The oil-mist element of an air-line separator hangs in its bowl and leaves with it. This cap carries it. Depths are below the port axis.

Air enters the element through a Ø26 socket in the body, from 19 to 25 mm, sealed by a 23.5 × 1.5 O-ring at 22 mm. It flows outward through the element and rises past the cap: 900 L/min of free air at 0.5 MPa.

The filter tube, Ø31 outside and Ø22 inside, starts at 28 mm; its foam sleeve, about Ø36 when fitted, starts at 31.2 mm. The bowl has a Ø49.8 bore and a rim at 24 mm. Left and right, ears 15 mm wide rise from the rim to 18.5 mm, with windows 9 mm wide whose upper edge is at 21 mm. The body's roof is at 15.4 mm.

The element must come out by hand, without tools. It is changed at 0.1 MPa pressure drop. Oil mist, −5 to 60 °C, 60,000 a year.

Spigot, tube holder and bowl ring are one moulding in glass-filled PBT, with two slides for the O-ring groove. The groove leaves 1.25 mm for 1.5 mm cord, a 17% squeeze.

The filter tube is bonded into a skirt 3.2 mm deep. Four spokes join this hub to the outer ring and leave about 660 mm² for rising air. At 0.5 MPa, 900 L/min shrinks to a sixth, so the air moves at about 4 m/s.

A 0.1 MPa drop pushes the element down with π × 13² × 0.1 = 53 N. The ring's flange rests on the bowl's rim and takes this load. Each spoke is 2.4 mm wide and 5.5 mm high, and bends at about 6 MPa.

Two tabs, 8 mm wide, snap into the ears. Their barbs overlap by 0.6 mm. The tabs start 7 mm below the rim, which gives them about 9.6 mm to bend and keeps strain near 1.4%. Their tips stand above the ears, where two fingers can pinch them.

The part in OpenSCAD (millimetres):

```openscad
// Top cap.

$fn = 180;
eps = 0.01;

MODULE_W = 70;
FACE_X = MODULE_W / 2;
SOCKET_R = 13;
SOCKET_Z = -25;
SOCKET_TOP = -19;
BOWL_BORE = 24.9;
BOWL_TOP = -24;
SPIGOT_TOP = SOCKET_TOP - 0.7;
SPIGOT_RING_Z = -22;
SPIGOT_BORE = 10.2;
// hangs an element in its bowl
RIM_R = 27.3;
RIM_BORE = 23.3;
RIM_Z = -35;
HANGER_Z = SOCKET_Z - 0.7;
// its two spring tabs and their barbs
TAB_W = 8;
TAB_Z = -31;
TAB_TOP = -16.2;
CATCH_R = BOWL_BORE + 0.6;
CATCH_Z = -21.2;
EAR_W = 15;
SPOKES = 4;
MIST_R = 17.5;
CAP_LIP = 3.2;
MEDIUM_R = 15.5;
MIST_TOP = -28;
GLAND_W = 2;

function lean(height, degrees = 1) = abs(height) * tan(degrees);

// A point on the outside of a carrier's ring, which tapers with the bowl's bore.
function skirt(z, inset = 0) =
    [BOWL_BORE - 0.15 - inset + sign(z - BOWL_TOP) * lean(z - BOWL_TOP, 0.6), z];

// Rounds the corner between a level top and a side that leans out by some degrees.
function shoulder(x, z, radius, degrees, steps = 16) =
    let (cx = x - radius * tan(45 - degrees / 2), cz = z - radius)
    [for (i = [0:steps])
        let (a = 90 - i * (90 - degrees) / steps)
        [cx + radius * cos(a), cz + radius * sin(a)]];

// Revolves (radius, height) points about the Z axis.
module turned(points) {
    rotate_extrude() polygon(points);
}

module ring(inner, outer, z0, z1) {
    turned([[inner, z0], [outer, z0], [outer, z1], [inner, z1]]);
}

// The groove for an O-ring of 1.5 cord.
module gland(root, z) {
    ring(root, root + 1.5, z - GLAND_W / 2, z + GLAND_W / 2);
}

// A tapered band along the port axis.
module across(z0, width0, z1, width1) {
    rotate([90, 0, 90])
        linear_extrude(2 * FACE_X, center = true)
            polygon([[-width0 / 2, z0], [width0 / 2, z0], [width1 / 2, z1], [-width1 / 2, z1]]);
}

// Their square barbs catch in the bowl's ears; pinched together at their tips, they let go
module spring_tabs() {
    intersection() {
        turned([
            [RIM_BORE, TAB_Z - eps], skirt(TAB_Z - eps), skirt(CATCH_Z - 2.4),
            [CATCH_R, CATCH_Z - 0.4], [CATCH_R, CATCH_Z], skirt(CATCH_Z),
            skirt(TAB_TOP, 0.15), [RIM_BORE + 0.2, TAB_TOP]
        ]);
        across(TAB_Z - eps, TAB_W, TAB_TOP + eps, TAB_W - 0.4);
    }
}

// An element's carrier: a ring that rests on the bowl's rim, and a sealed spigot for the body's socket
module hanger(hub) {
    spigot = SOCKET_R - 0.12;
    top = SPIGOT_TOP;

    difference() {
        turned([
            [RIM_BORE, RIM_Z], skirt(RIM_Z), skirt(BOWL_TOP), [RIM_R, BOWL_TOP],
            [RIM_R, BOWL_TOP + 1], [RIM_BORE + 0.1, BOWL_TOP + 1], [RIM_BORE, TAB_Z]
        ]);
        across(TAB_Z, EAR_W + 0.3, BOWL_TOP + 1 + eps, EAR_W + 0.6);
    }
    spring_tabs();
    difference() {
        turned(concat(
            [[SPIGOT_BORE, top], [spigot - 0.3, top], [spigot, top - 0.5], [spigot, HANGER_Z]],
            hub
        ));
        gland(SOCKET_R - 1.25, SPIGOT_RING_Z);
    }
}

module spoke(length, width, height) {
    inset = 2 * lean(height);
    linear_extrude(height, scale = [(length - inset) / length, (width - inset) / width])
        square([length, width], center = true);
}

lip = MIST_TOP - CAP_LIP;

union() {
    hanger(concat(
        shoulder(MIST_R + 0.15, HANGER_Z, 1, atan(0.1 / (HANGER_Z - lip))),
        [
            [MIST_R + 0.25, lip], [MEDIUM_R + 0.12, lip],
            [MEDIUM_R + 0.05, MIST_TOP], [SPIGOT_BORE + 0.15, MIST_TOP]
        ]
    ));
    for (i = [0:SPOKES - 1])
        rotate([0, 0, 45 + i * 360 / SPOKES])
            translate([20.2, 0, lip])
                spoke(7.4, 2.4, HANGER_Z - lip);
}
```
